Six lines enter a robot track's cable trough through connectors that must stand upright in it. The trough is 144 mm wide inside and 162 mm deep. Two M6 inserts in its floor lie 22 mm either side of its centre line. Along that line the floor has a gap 20 mm wide, open below, with room for a nut under the part. The connectors have threads of M25 (four), M20 (one) and M40 (one), each with a 1 mm flat against turning; their nuts measure 30, 24 and 46 mm across flats. They are fitted from behind, so that a lead comes out whole. An M6 earth stud is needed too. A tug on a lead can reach 200 N, 95 mm above the floor. One goes into each track, 120 a year.

Six connectors don't fit side by side in 144 mm, so they stand in two rows, 45 and 95 mm above the floor. The large M40 sits at one side of the lower row, with room for its nut to turn. The panel is 136 mm wide, 4 mm clear of each wall, and 120 mm high, below the trough's edge.

The part is one angle of 5 mm S235, laser-cut and folded, with a foot 75 mm long. The weakest place is the lower row, where three holes leave about 44 mm of width. A 200 N tug 50 mm above it gives 10 N m, or 54 MPa.

Each hole is 0.5 mm larger than its thread and has the matching flat, so a connector can be tightened from one side. The foot has two 6.6 mm holes for the floor screws and a third, on the centre line, for the earth stud.

CAD program (CadQuery, mm):

```python
"""Socket bracket."""

import cadquery as cq

CLEAR = {4: 4.5, 6: 6.6, 8: 9, 10: 11, 12: 13.5, 16: 17.5, 20: 24}
BRACKET_T, BRACKET_R = 5, 5  # the sheet's thickness and its inner bend radius
PANEL_W = 136
PANEL_H = 120
PANEL_FOOT = 75
PANEL_SCREW = (22, 32)
PANEL_SOCKETS = ((-47, 45), (-42, 95), (-9, 45), (0, 95), (40, 95), (38, 45))  # across and up, for each line
SOCKET_THREADS = (25, 25, 25, 25, 20, 40)
SOCKET_FLAT, SOCKET_PLAY = 1, 0.25  # a flat on the thread keeps it from turning
PANEL_EARTH = 60
SIDES = (-1, 1)


def angle_section(high, foot, t=BRACKET_T):
    """The section of an angle bracket with its heel at the origin."""
    return [(0, 0), (foot, 0), (foot, t), (t, t), (t, high), (0, high)]


def flatted(d, play=0):
    """The section of a socket's thread, or of its hole."""
    return (
        cq.Sketch()
        .circle(d / 2 + play)
        .push([(0, d - SOCKET_FLAT + play)])
        .rect(d, d, mode="s")
        .reset()
    )


bracket = (
    cq.Workplane("XZ")
    .polyline(angle_section(PANEL_H, PANEL_FOOT))
    .close()
    .extrude(PANEL_W / 2, both=True)
    .edges(cq.selectors.NearestToPointSelector((BRACKET_T, 0, BRACKET_T)))
    .fillet(BRACKET_R)
    .edges(cq.selectors.NearestToPointSelector((0, 0, 0)))
    .fillet(BRACKET_R + BRACKET_T)
)

screws = (
    cq.Workplane("XY")
    .pushPoints([(PANEL_EARTH, 0), *[(PANEL_SCREW[1], s * PANEL_SCREW[0]) for s in SIDES]])
    .circle(CLEAR[6] / 2)
    .extrude(BRACKET_T)
)
bracket = bracket.cut(screws)

for size, (across, up) in zip(SOCKET_THREADS, PANEL_SOCKETS):
    socket = (
        cq.Workplane("YZ")
        .center(-across, up)
        .placeSketch(flatted(size, SOCKET_PLAY))
        .extrude(BRACKET_T)
    )
    bracket = bracket.cut(socket)

result = bracket
```
